Close one side of a tall, narrow tower that rides on a measuring machine's carriage, and steady its frame.

The frame has four uprights between a base plate, 10 mm thick, and a head plate, 15 mm thick, which are 2,370 mm apart. Over the uprights it is 286 mm deep, and both plates end flush with them. Their side faces have M4 threads 130.5 mm in front of and behind the middle, at mid-height and at 520 and 1,040 mm above and below it.

On the front and rear, flat panels 2 mm thick lie on the same uprights. Their edges end 15.5 mm inward of the frame's side face. Your part should cover the corner up to there without touching them, so that no gap shows into the tower. It gets no load except the frame's sway and a hand. The carriage has to accelerate it, so keep the mass low. Two per tower, 50 a year.

A shallow tray of 2 mm aluminium does both jobs. The flat face ties two uprights together in shear, and a lip along each long edge wraps round the corner.

The lips are 16 mm deep over the outside. They reach 14 mm in from the frame's side face, which leaves 1.5 mm to the neighbouring panels. Inside they are 287 mm apart, 1 mm more than the frame measures over the uprights; outside the part is 291 mm wide. At 286 mm there would be no play: about 0.08 mm of powder on each lip would narrow the opening to some 285.8 mm, and the part wouldn't slip over the frame. At 287 mm, some 286.8 mm stays open. The lips also keep a sheet of this length from flapping.

It is 2,390 mm long, and so laps the base and head plates by 10 mm each and closes those joints.

I take 5052-H32, which bends to a 3 mm inner radius without cracking and weighs a third of steel: about 4 kg. It is laser-cut, bent twice, and drilled in a jig with ten 4.5 mm holes for the M4 screws. Powder coating finishes it.

The model, in build123d:

```python
"""Tower side, drawn lying flat: x runs up the tower from mid-height, y across its depth from the middle, and z outward from the frame's side face."""

import math
from typing import NamedTuple
from build123d import *

SHEET_T = 2
TOWER_D = 290
POST_L = 2370
POST_T = 25
PANEL_R = 3
PANEL_LIP = 16
PANEL_SCREW_PITCH = 520
PANEL_LAP = 10
PANEL_PLAY = 0.5  # between each lip and the frame, before powder coating
DOWN = (0, 0, -1)
UNDER = (Align.CENTER, Align.CENTER, Align.MAX)
SIDES = (-1, 1)
CLEAR = {3: 3.4, 4: 4.5, 5: 5.5, 6: 6.6, 8: 9, 10: 11, 12: 14.5, 24: 26}
POINT = math.tan(math.radians(31))  # height of a drill's point, by its radius
PANEL_L = POST_L + 2 * PANEL_LAP
INNER_D = TOWER_D - 2 * SHEET_T


def row(pitch, count, mid=0):
    return [mid + (k - (count - 1) / 2) * pitch for k in range(count)]


def at(z, spots):
    return [(x, y, z) for x, y in spots]


PANEL_LEVELS = row(PANEL_SCREW_PITCH, 5)


class Bore(NamedTuple):
    """A drilled hole; with a pitch it is tapped."""
    at: tuple
    along: tuple
    d: float
    depth: float
    pitch: float = 0
    blind: bool = False


def drilled(d, spots, depth, along=DOWN, blind=False):
    return [Bore(p, along, d, depth, 0, blind) for p in spots]


def core_of(hole):
    """Diameter and full depth of the drill that goes before the tap."""
    return round((hole.d - hole.pitch) * 10 + 0.01) / 10, hole.depth + 2 * hole.pitch


def cut_holes(holes):
    """Sinks the holes into the part that is being built."""
    for kind in dict.fromkeys(h[1:] for h in holes):
        same = [h for h in holes if h[1:] == kind]
        h = same[0]
        mouths = [Plane(s.at, z_dir=-Vector(h.along)) for s in same]
        with Locations(*mouths):
            Cylinder(h.d / 2, h.depth, align=UNDER, mode=Mode.SUBTRACT)
        if h.blind:
            d, depth = core_of(h) if h.pitch else (h.d, h.depth)
            with Locations(*mouths):
                Cylinder(d / 2, depth, align=UNDER, mode=Mode.SUBTRACT)
            with Locations(*[m.offset(-depth) for m in mouths]):
                Cone(0, d / 2, d / 2 * POINT, align=UNDER, mode=Mode.SUBTRACT)


def mirrored(half):
    return [*half, *[(-x, y) for x, y in reversed(half)]]


def folded(points, t, r):
    """The section of a sheet whose middle follows the points, bent to the inner radius r."""
    with BuildSketch() as section:
        with BuildLine():
            FilletPolyline(*points, radius=r + t / 2)
        trace(line_width=t)
    return section.sketch


SIDE_HALF = (TOWER_D - SHEET_T) / 2 + PANEL_PLAY
TOWER_SIDE_SECTION = mirrored([(SIDE_HALF, SHEET_T - PANEL_LIP), (SIDE_HALF, SHEET_T / 2)])
TOWER_SIDE_SPOTS = [(z, s * (INNER_D - POST_T) / 2) for z in PANEL_LEVELS for s in SIDES]
TOWER_SIDE_HOLES = drilled(CLEAR[4], at(SHEET_T, TOWER_SIDE_SPOTS), SHEET_T)

with BuildPart() as side:
    extrude(Plane.YZ * folded(TOWER_SIDE_SECTION, SHEET_T, PANEL_R), PANEL_L / 2, both=True)
    cut_holes(TOWER_SIDE_HOLES)

result = side.part
```
